- Needed: 100,000 a year, for a hand clamp's toggle.
- The link pushes an adjusting screw away from a handle pin, with 4.5 kN along its length.
- Datum: the handle pin, 5 mm in diameter, in a fork 3.72 mm wide inside.
- At the other end, the centre of contact is at (16.6, -37.3). There the link pushes on the screw's flat end, 4.7 mm below, and on a channel floor 4.7 mm to the right. It must slide and rock on both.
- Turned-in edges of that channel leave a gap of 3.8 mm; the channel is 6.55 mm wide inside. The link must not lift out through the gap.
- Locked stop: a lever's floor at x = -6.5, y = -25.5, carrying 110 N. The same lever later pushes the link open, its contact moving toward the pin.
- Opening stop: the handle's floor, 8.5 mm from the pin, met after the handle has turned about 50°. When locked, the floor leans about 19° from the vertical there, its top to the left. Its inside corners are rounded by 1.7 mm and stop the link's edge 0.7 mm short of the floor.
- Little oil, some grinding dust.

One flat stamping can do all of this, so the link is 3.42 mm C45 strip, hardened and plated. It leaves 0.3 mm of play in the fork and passes the 3.8 mm gap. The pin bears at 4500 / (5 × 3.42) = 263 MPa in a 5.2 mm eye.

The far end is a round tail of 4.7 mm radius, so it touches screw and floor alike at any angle. A line contact like this is highly stressed, which is why the link is hardened. A 4.2 mm peg, half-sheared 1 mm out of one side, runs under the turned-in edges and keeps the tail in; it costs no extra piece.

The hump on the left edge sets the locked position, so its height is the dimension to hold. Its long flank lets the lever's contact roll toward the pin as the link is lifted. A horn reaching 9.5 mm from the pin meets the rounded corners of the handle's floor and ends the opening. The edges are rounded by 0.3 mm.

The model, in FreeCAD:

```python
"""Link, as it lies when locked. The origin is 17.5 mm to the right of the handle pin and 67.5 mm below it."""

from math import asin, atan2, copysign, cos, degrees, dist, radians, sin
import FreeCAD as App
import Part
from FreeCAD import Vector


def polar(origin, radius, angle):
    return origin[0] + radius * cos(radians(angle)), origin[1] + radius * sin(radians(angle))


def bearing(a, b):
    return degrees(atan2(b[1] - a[1], b[0] - a[0]))


C = (-17.5, 67.5)                   # centre of the handle pin
D = (-0.88, 30.2)                   # centre of the link's round tail
PIVOT = (5, 4.2)
EYE_PLAY = 0.2
EYE = PIVOT[0] + EYE_PLAY
LINK_T, LINK_EDGE, TAIL_R = 3.42, 0.3, 4.7
PEG_D, PEG_H = 4.2, 1                                   # the peg keeps the tail under the turned-in edges
HORN = (*polar(C, 7, 107), 2.5)                         # the link's opening stop
HUMP = [(16, 42.3, 40), (-22, 41.5, 2)]
LINK_RIM = [(*C, 4.5), HORN, (*C, 4.5), (-25.5, 61, -5), *HUMP, (-15.9, 40.8, -2), (*D, TAIL_R), (-3.9, 54.3, -5), (-10.2, 56.4, 1.5)]


def outline(circles):
    """A closed wire of arcs of the circles and the tangents between them."""
    circles = [((x, y), r) for x, y, r in circles]
    pairs = list(zip(circles, circles[1:] + circles[:1]))
    ways = [bearing(a, b) - degrees(asin((rb - ra) / dist(a, b))) for (a, ra), (b, rb) in pairs]
    rim = []
    for ((a, ra), (b, rb)), before, way in zip(pairs, ways[-1:] + ways, ways):
        turn = (way - before) % copysign(360, ra)       # hollows (negative radii) turn clockwise
        start, middle, end = (Vector(*polar(a, ra, angle), 0) for angle in (before - 90, before - 90 + turn / 2, way - 90))
        rim.append(Part.Arc(start, middle, end).toShape())
        rim.append(Part.LineSegment(end, Vector(*polar(b, rb, way - 90), 0)).toShape())
    return Part.Wire(rim)


def slab(circles, width, radius):
    """The outline, that wide about the middle plane, with rounded edges."""
    face = Part.Face(outline(circles))
    face.translate(Vector(0, 0, -width / 2))
    solid = face.extrude(Vector(0, 0, width))
    return solid.makeFillet(radius, [edge for edge in solid.Edges if edge.BoundBox.ZLength < width / 2])


eye = Part.makeCylinder(EYE / 2, 2 * LINK_T, Vector(*C, -LINK_T))
peg = Part.makeCylinder(PEG_D / 2, PEG_H, Vector(*D, LINK_T / 2))
recess = Part.makeCylinder(PEG_D / 2, PEG_H, Vector(*D, -LINK_T / 2))

link = slab(LINK_RIM, LINK_T, LINK_EDGE).cut(eye).fuse(peg).cut(recess)

result = link
Part.show(result)
```
